A window cleaning robot has a white cover with a contrasting strip down its middle. This part is that strip, and the fan's air leaves through it. Datum: the fan axis on the glass; Y runs along the strip, Z away from the glass, in mm.
- It fills a groove in the cover, 62.2 wide at the roof, narrowing evenly to 61.4 at Z 22, and 2 deep, over the roof (top at Z 67.5, crowned to R2,600) and down both end walls at Y ±108 to Z 22.
- Two raised seats, 33.8 wide, pass through it: Y 54.5 to 96.4 and Y -68 to -96.4, each with a round outer end.
- Lead and rope leave through the lower end wall, at Y -108: 28 wide, up to Z 53.5.
- The air comes from a 34 mm opening on the axis; fingertips must stay out.
- The cover offers four cups at X ±24, Y ±42: 5.2 bore, floor at Z 59.5, with a 2.4 hole for a screw from inside.
- Sun and rain; no visible fixings.
- 60,000 a year.

The strip has to follow a crowned roof and two end walls, and carry holes and fixing points on its hidden side. At 60,000 a year that is one ABS moulding in a plain two-plate tool, whose core forms the underside and both edges. The ABS must be a UV-stabilised grade, as plain ABS yellows and turns brittle in the sun; rain does it no harm.

It is 2 mm thick, to lie flush in the groove, and 61.9 mm wide on the roof, narrowing with the groove, which leaves 0.15 mm at each edge. The openings for the two seats are 0.2 mm larger all round.

For the air there are 37 holes of 2 mm, one in the middle and rings of 6, 12 and 18 at 4.8 mm pitch. The outermost edge lies 15.4 mm from the axis, inside the 17 mm radius of the opening below. No fingertip enters a 2 mm hole.

Four bosses of 4.8 mm reach down into the cups. Each has a 1.75 mm pilot, 6 mm deep, for a 2.2 mm thread-forming screw from inside, so nothing shows on the face.

The part in FreeCAD (millimetres):

```python
"""Band."""

import math

import FreeCAD as App
import Part
from FreeCAD import Vector

DRAFT, FINE_DRAFT = 1, 0.5  # walls; ribs, bosses and bores
LEAD_IN = 0.3
SMALL_PILOT = 1.75
SMALL_BOSS = 4.8
HALF = 108
SEAM_Z, TOP_Z = 22, 67.5
CROWN_R, EDGE_R = 2600, 3.2
RAMP_TOP_X, RAMP_FOOT_X, RAMP_FOOT_Z, RAMP_R = 32.5, 40, 64.8, 8
BAND_W, BAND_T, SEAM_GAP = 62, 2, 0.1
VENT_D = 2
VENT_PITCH = 4.8
VENT_RINGS = 3
BAND_SCREW_X = 24
BAND_SCREW_Y = 42
BAND_BOSS_Z = 59.5
PORT_W = 28
PORT_TOP = 53.5
CAP_Z = 65.6
SEAT_W, SEAT_T, SEAT_END = 33.8, 2, 96.4
UPPER_MOUTH = 54.5
LOWER_MOUTH = -68


def toward(start, length, angle):
    return start[0] + length * math.cos(math.radians(angle)), start[1] + length * math.sin(math.radians(angle))


def four(x, y):
    return [(x, y), (-x, y), (-x, -y), (x, -y)]


SEAT_UNDER_Z = CAP_Z - SEAT_T


def panel(x0, x1, y0, y1, inset=0):
    x0, x1, y0, y1 = x0 + inset, x1 - inset, y0 + inset, y1 - inset
    return Part.makePolygon([Vector(x0, y0, 0), Vector(x1, y0, 0), Vector(x1, y1, 0), Vector(x0, y1, 0), Vector(x0, y0, 0)])


def centred(x, y, inset=0):
    return panel(-x / 2, x / 2, -y / 2, y / 2, inset)


def pad(outline, narrowed, z0, z1):
    """Joins an outline at z0 to its narrowed copy at z1, up or down."""
    return Part.makeLoft([outline.translated(Vector(0, 0, z0)), narrowed.translated(Vector(0, 0, z1))], True, True)


def lean(height, draft=FINE_DRAFT):
    return abs(height) * math.tan(math.radians(draft))


def boss(x, y, d, z0, z1, draft=FINE_DRAFT):
    """A round boss or hole, d across at z0, that narrows toward z1."""
    direction = Vector(0, 0, math.copysign(1, z1 - z0))
    return Part.makeCone(d / 2, d / 2 - lean(z1 - z0, draft), abs(z1 - z0), Vector(x, y, z0), direction)


def bore(x, y, d, z0, z1, draft=FINE_DRAFT):
    """A cored hole with a lead-in at its mouth z0."""
    direction = Vector(0, 0, math.copysign(1, z1 - z0))
    mouth = Vector(x, y, z0)
    lead_in = Part.makeCone(d / 2 + LEAD_IN, d / 2, LEAD_IN, mouth, direction)
    core = Part.makeCone(d / 2, d / 2 - lean(z1 - z0, draft), abs(z1 - z0) - LEAD_IN, mouth + direction * LEAD_IN, direction)
    return lead_in.fuse(core)


def rings(pitch, count, start=0):
    """Places on concentric rings of 6, 12, 18 and so on."""
    return [toward((0, 0), ring * pitch, start + 60 * k / ring) for ring in range(1, count + 1) for k in range(6 * ring)]


def skin(inset=0):
    """The raised middle of the outer body, or the same less a wall, out to the feet of its ramps, crowned along Y."""
    beyond = HALF + 5
    shift = inset * (TOP_Z - RAMP_FOOT_Z) / (RAMP_FOOT_X - RAMP_TOP_X) / 2
    top_x, top_z = RAMP_TOP_X - shift, TOP_Z - inset
    foot_x, foot_z = RAMP_FOOT_X - shift, RAMP_FOOT_Z - inset

    # Half of the section, with the top of the ramp rounded
    slope = math.atan2(top_z - foot_z, foot_x - top_x)
    tangent = RAMP_R * math.tan(slope / 2)
    right = [
        Vector(top_x - tangent, 0, top_z),
        Vector(top_x - tangent + RAMP_R * math.sin(slope / 2), 0, top_z - RAMP_R + RAMP_R * math.cos(slope / 2)),
        Vector(top_x + tangent * math.cos(slope), 0, top_z - tangent * math.sin(slope)),
        Vector(foot_x, 0, foot_z),
        Vector(foot_x, 0, 0),
    ]
    left = [Vector(-p.x, 0, p.z) for p in right]
    section = Part.Face(Part.Wire([
        Part.LineSegment(left[0], right[0]).toShape(),
        Part.Arc(right[0], right[1], right[2]).toShape(),
        Part.LineSegment(right[2], right[3]).toShape(),
        Part.LineSegment(right[3], right[4]).toShape(),
        Part.LineSegment(right[4], left[4]).toShape(),
        Part.LineSegment(left[4], left[3]).toShape(),
        Part.LineSegment(left[3], left[2]).toShape(),
        Part.Arc(left[2], left[1], left[0]).toShape(),
    ]))
    crown, sweep_angle = Vector(0, 0, TOP_Z - CROWN_R), math.degrees(beyond / CROWN_R) + 0.1
    crowned = section.rotated(crown, Vector(1, 0, 0), -sweep_angle).revolve(crown, Vector(1, 0, 0), 2 * sweep_angle)

    # End walls
    y0 = HALF - inset
    y1 = y0 - lean(TOP_Z + 5 - SEAM_Z, DRAFT)
    ends = Part.Face(Part.makePolygon([
        Vector(-HALF, -y0, SEAM_Z),
        Vector(-HALF, y0, SEAM_Z),
        Vector(-HALF, y1, TOP_Z + 5),
        Vector(-HALF, -y1, TOP_Z + 5),
        Vector(-HALF, -y0, SEAM_Z),
    ])).extrude(Vector(2 * HALF, 0, 0))
    body = ends.common(crowned).Solids[0]
    edges = [e for e in body.Edges if e.BoundBox.ZMin > SEAM_Z + 1 and abs(e.CenterOfMass.y) > HALF / 2]
    return body.makeFillet(max(EDGE_R - inset, 0.8), edges)


def channel(width, depth):
    """A strip along the band, as deep as depth under the skin."""
    z0, z1 = TOP_Z + 1, SEAM_Z - 1
    strip = pad(centred(width, 3 * HALF), centred(width, 3 * HALF, lean(z1 - z0)), z0, z1)
    return strip.cut(skin(depth))


def cap_outline(width, mouth, end):
    """A seat's outline, square at its inner end (mouth) and round at its outer end."""
    if end < 0:
        return cap_outline(width, -mouth, -end).rotated(Vector(0, 0, 0), Vector(0, 0, 1), 180)
    middle = end - width / 2
    a, b = Vector(-width / 2, middle, 0), Vector(-width / 2, mouth, 0)
    c, d = Vector(width / 2, mouth, 0), Vector(width / 2, middle, 0)
    return Part.Wire([
        Part.LineSegment(a, b).toShape(),
        Part.LineSegment(b, c).toShape(),
        Part.LineSegment(c, d).toShape(),
        Part.Arc(d, Vector(0, end, 0), a).toShape(),
    ])


def seat_outlines(inset=0):
    return [cap_outline(SEAT_W - 2 * inset, UPPER_MOUTH + inset, SEAT_END - inset), cap_outline(SEAT_W - 2 * inset, LOWER_MOUTH - inset, inset - SEAT_END)]


def cord_port():
    sides = (-PORT_W / 2, PORT_W / 2, -HALF - 2, -HALF + 7)
    return pad(panel(*sides), panel(*sides, lean(PORT_TOP - SEAM_Z, DRAFT)), SEAM_Z, PORT_TOP)


band = channel(BAND_W - SEAM_GAP, BAND_T).common(skin())

seat_z = SEAT_UNDER_Z - 1
seat_lean = lean(TOP_Z - seat_z)
for seat, narrowed in zip(seat_outlines(-2 * SEAM_GAP), seat_outlines(seat_lean - 2 * SEAM_GAP)):
    band = band.cut(pad(seat, narrowed, TOP_Z, seat_z))
band = band.cut(cord_port())

vents = [(0, 0)] + rings(VENT_PITCH, VENT_RINGS, 90)
band = band.cut([boss(x, y, VENT_D, TOP_Z + 0.5, TOP_Z - BAND_T - 0.5, DRAFT) for x, y in vents])

screws = four(BAND_SCREW_X, BAND_SCREW_Y)
band = band.fuse([boss(x, y, SMALL_BOSS, TOP_Z - BAND_T, BAND_BOSS_Z) for x, y in screws]).removeSplitter()
band = band.cut([bore(x, y, SMALL_PILOT, BAND_BOSS_Z, TOP_Z - BAND_T) for x, y in screws])

result = band
Part.show(result)
```
